Small pinion in the fast end of a servo's reducer, joined for good to the wheel that drives it.

- Runs on a fixed, hardened Ø1.99 mm pin at 3,440 rpm.
- Lower end at z 0, 0.1 mm above a brass bush. Another gear on the same pin starts at z 3.65 mm and turns the same way, at 215 rpm.
- Its own wheel: brass, 1 mm thick, at z 0.25 to 1.25 mm, hole form free.
- Drives a brass wheel of 48 teeth, module 0.3, shift −0.35, at 9.0 mm centres, z 1.8 to 3.1 mm. Reduction 4:1.
- Peak torque 0.041 N m with the later gears' losses, 24 N at the teeth.
- Greased once; 50,000 a year.

Four to one from 48 teeth gives 12, with a shift of +0.35 to match the wheel's −0.35 and avoid undercut. The tip diameter is 4.41 mm. The teeth run 0.15 mm past the driven wheel's face, which takes up most of the lead-in at their ends.

Above them a plain 3 mm hub carries on to z 3.55. It meets the next gear at a small radius, where rubbing costs least torque at this speed.

At the lower end the teeth are turned down to 3.9 mm stubs, which key into the brass wheel's hole and are staked over it. That calls for steel that upsets cold: 16MnCr5, left soft. I estimate about 180 MPa at the roots, and the drawn bar yields at about 400.

The bore is reamed to 2.00 mm in the same holding as the turning. Under the wheel it is opened to 2.1, because pressing and staking close it there.

CAD program (build123d, mm):

```python
"""First pinion."""

from math import acos, atan, cos, pi, radians, sin, sqrt, tan
from build123d import *

FRONT_SEAM = 28.5
WELL_DEPTH = 3
DECK_TOP = FRONT_SEAM - WELL_DEPTH
LEAD_IN = 0.3
STAGES = {1: (0.3, (10, 0.35, 0.018), (52, -0.35, 0.07)),
          2: (0.3, (12, 0.35, 0.018), (48, -0.35, 0.07)),
          3: (0.3, (12, 0.35, 0.018), (48, -0.35, 0.07)),
          4: (0.5, (10, 0.4, 0.018), (33, -0.2, 0.045))}
PRESSURE_ANGLE = 20
INFEED = 0.024  # of the hob past full depth: it clears the mate's tips, and gives part of the thinning
ROOT_SPREAD, ROOT_RISE = 0.6, 0.07  # where a root's floor turns into its fillet, as shares of the root's half width and height


class Teeth:
    """Involute teeth as a hob cuts them, 2.25 modules deep and the infeed more."""

    def __init__(self, module, count, shift, thinning):
        self.module, self.count, self.shift, self.thinning = module, count, shift, thinning
        self.mesh_r = module * (count / 2 + shift)
        self.tip_d = 2 * (self.mesh_r + module)
        self.root_d = self.tip_d - 4.5 * module - 2 * INFEED
        self.base_d = module * count * cos(radians(PRESSURE_ANGLE))

    def flank(self, steps=4, to_d=None):
        """(radius, half the tooth's angle) from the root's fillet to the tip, or to a smaller diameter."""
        angle = radians(PRESSURE_ANGLE)
        thickness = self.module * (pi / 2 + 2 * self.shift * tan(angle)) - self.thinning
        half = thickness / (self.module * self.count) + tan(angle) - angle
        foot, tip = (tan(acos(self.base_d / d)) for d in (max(self.root_d + 0.6 * self.module, self.base_d), to_d or self.tip_d))
        rolls = [foot + (tip - foot) * k / steps for k in range(steps + 1)]
        return [(self.base_d / 2 * sqrt(1 + t * t), half - t + atan(t)) for t in rolls]


PINION = {k: Teeth(m, *pinion) for k, (m, pinion, wheel) in STAGES.items()}
BORE_D = 2
BUSH_PROUD = 0.2
BREAK = 0.1  # edges of the small turned pieces
HUB_DS = {2: 3, 3: 3, 4: 4}  # by the pinion's stage
STUB_DS = {2: 3.9, 3: 3.9, 4: 5.6}
BORE_RELIEF_D = 2.1  # pressing and staking close a hollow pinion under its wheel, so it runs on the pin only beyond the shoulder
HUB_L, STAKE_T, STAKE_REACH, TOOTH_LEAD_IN = 0.25, 0.15, 0.15, 0.2
END_PLAY, PASS = 0.1, 0.55  # at each face that a gear runs on; between faces of gears that pass each other
WHEEL_1_W = 1
WHEEL_2_W = 1.3
OVERLAP = 0.15  # of a pinion's teeth past its mate's face
GEAR_1_Z = DECK_TOP + BUSH_PROUD + END_PLAY
WHEEL_1_Z = GEAR_1_Z + HUB_L
WHEEL_2_Z = WHEEL_1_Z + WHEEL_1_W + PASS
GEAR_3_Z = WHEEL_2_Z + WHEEL_2_W + PASS
PINION_1_L = GEAR_3_Z - END_PLAY - GEAR_1_Z
PINION_1_TEETH_L = WHEEL_2_Z + WHEEL_2_W + OVERLAP - GEAR_1_Z
UP = (Align.CENTER, Align.CENTER, Align.MIN)


def polar(r, a):
    return (r * cos(a), r * sin(a))


def level(z):
    return Plane.XY.offset(z)


def tooth_outline(teeth, z=0):
    """A gear's section, one tooth on +X."""
    flank, pitch = teeth.flank(), 2 * pi / teeth.count
    root, (foot, foot_a), (tip, tip_a) = teeth.root_d / 2, flank[0], flank[-1]
    gap = pitch / 2 - foot_a
    hollow = [(foot, gap), (root + ROOT_RISE * (foot - root), ROOT_SPREAD * gap)]
    hollow = [(r, -half) for r, half in hollow] + [(root, 0)] + hollow[::-1]
    with BuildSketch(level(z)) as outline:
        with BuildLine():
            for a in (k * pitch for k in range(teeth.count)):
                for side in (-1, 1):
                    Spline([polar(r, a + side * half) for r, half in flank])
                ThreePointArc(polar(tip, a - tip_a), polar(tip, a), polar(tip, a + tip_a))
                Spline([polar(r, a + pitch / 2 + half) for r, half in hollow])
        make_face()
    return outline.sketch


def stepped_teeth(stage, seat_l, length, staked):
    """A pinion's teeth, turned down to stubs where the wheel sits. Before staking, the stubs run to z = 0 and are chamfered."""
    r, hub, stub = PINION[stage].tip_d / 2, HUB_DS[stage] / 2, STUB_DS[stage] / 2
    head, head_z, shoulder = stub + STAKE_REACH, HUB_L - STAKE_T, HUB_L + seat_l
    end = [(hub, 0), (hub, head_z), (head, head_z), (head, HUB_L), (stub, HUB_L)] if staked else [(stub - HUB_L, 0), (stub, HUB_L)]
    extrude(tooth_outline(PINION[stage]), length)
    with BuildSketch(Plane.XZ) as turned:
        Polygon((0, 0), *end, (stub, shoulder), (r + BREAK, shoulder), (r + BREAK, length - TOOTH_LEAD_IN - BREAK), (r - TOOTH_LEAD_IN, length), (0, length), align=None)
    revolve(turned.sketch, Axis.Z, mode=Mode.INTERSECT)


def pin_bore(length, d=BORE_D):
    """A reamed bore, with the lead-in at the upper end."""
    with Locations((0, 0, length)):
        CounterSinkHole(d / 2, d / 2 + LEAD_IN, length, 90)


def bore_relief(seat_l):
    """Opens a pinion's bore from the staked end to the wheel's shoulder."""
    Cylinder(BORE_RELIEF_D / 2, HUB_L + seat_l, align=UP, mode=Mode.SUBTRACT)


staked = True

with BuildPart() as gear:
    stepped_teeth(2, WHEEL_1_W, PINION_1_TEETH_L, staked)
    Cylinder(HUB_DS[2] / 2, PINION_1_L, align=UP)
    pin_bore(PINION_1_L)
    bore_relief(WHEEL_1_W)

result = gear.part
```
